Technicians plug a laptop into a warehouse robot through two D-sub 9 sockets, which sit in the scanner's slot at the front. This part holds the sockets.

- Datum: the plate's centre, x across, y up.
- Carried on two M3 pillars at x = ±41, y = 0.
- Sockets side by side, at x = ±19. Each has a flange 30.8 × 12.5 mm and a rear shell 19.3 × 10.7 mm, and is held by two M3 jack posts 25 mm apart.
- The sockets come with their leads attached and go in from the front.
- Room: 54 mm to either side, where the scanner's dome and a post stand, and 20 mm up and down.
- It takes the push and pull of plugs, and is seen from outside.
- 1,500 a year are needed.

Nothing here needs a fold, so it is a flat laser-cut plate, 94 × 20 mm with 3 mm corners. That covers the pillars' screws and leaves 7 mm at each end.

The leads are already on the sockets, so each socket's back has to pass through from the front. The D-shaped windows are 20.5 × 11.4 mm, about half a millimetre clear round the rear shell, while the flange still lands on metal. The D also stops a socket going in upside down.

I choose 3 mm mild steel because the jack posts then screw straight into it: six turns of M3 and no nuts to hold behind the plate. The pillar holes are 3.4 mm. The plate is powder-coated, since it can be seen in the slot.

The model, in CadQuery:

```python
"""Service plate."""

import math
import cadquery as cq

SERVICE_PITCH = 38
SERVICE_SCREWS = 25
SERVICE_PLATE, SERVICE_POSTS = (94, 20), 82
SERVICE_WINDOW = (20.5, 11.4)
THICK = 3
SIDES = (1, -1)
CLEAR = {3: 3.4, 4: 4.5, 5: 5.5, 6: 6.6, 8: 9, 10: 11}  # ISO 273, medium


def tan(degrees):
    return math.tan(math.radians(degrees))


SERVICE_SOCKETS, SERVICE_FEET, JACK_POSTS = (
    [(s * pitch / 2, 0) for s in SIDES] for pitch in (SERVICE_PITCH, SERVICE_POSTS, SERVICE_SCREWS)
)


def d_shape(width, height, r):
    """The outline of a D-sub shell; the width is taken over its rounded corners."""
    top = width / 2 + r * (tan(50) - 1)
    bottom = top - height / tan(80)
    y = height / 2
    return (
        cq.Sketch()
        .polygon([(-bottom, -y), (bottom, -y), (top, y), (-top, y), (-bottom, -y)])
        .vertices()
        .fillet(r)
    )


outline = (
    cq.Sketch()
    .rect(*SERVICE_PLATE)
    .vertices()
    .fillet(3)
    .reset()
    .push(SERVICE_SOCKETS)
    .face(d_shape(*SERVICE_WINDOW, 2), mode="s")
)

plate = (
    cq.Workplane("XY")
    .placeSketch(outline)
    .extrude(THICK)
    .faces(">Z")
    .workplane(origin=(0, 0, THICK))
    .pushPoints(SERVICE_FEET)
    .hole(CLEAR[3])
    .pushPoints([(x + dx, 0) for x, _ in SERVICE_SOCKETS for dx, _ in JACK_POSTS])
    .hole(2 * 1.5)
)

result = plate
```
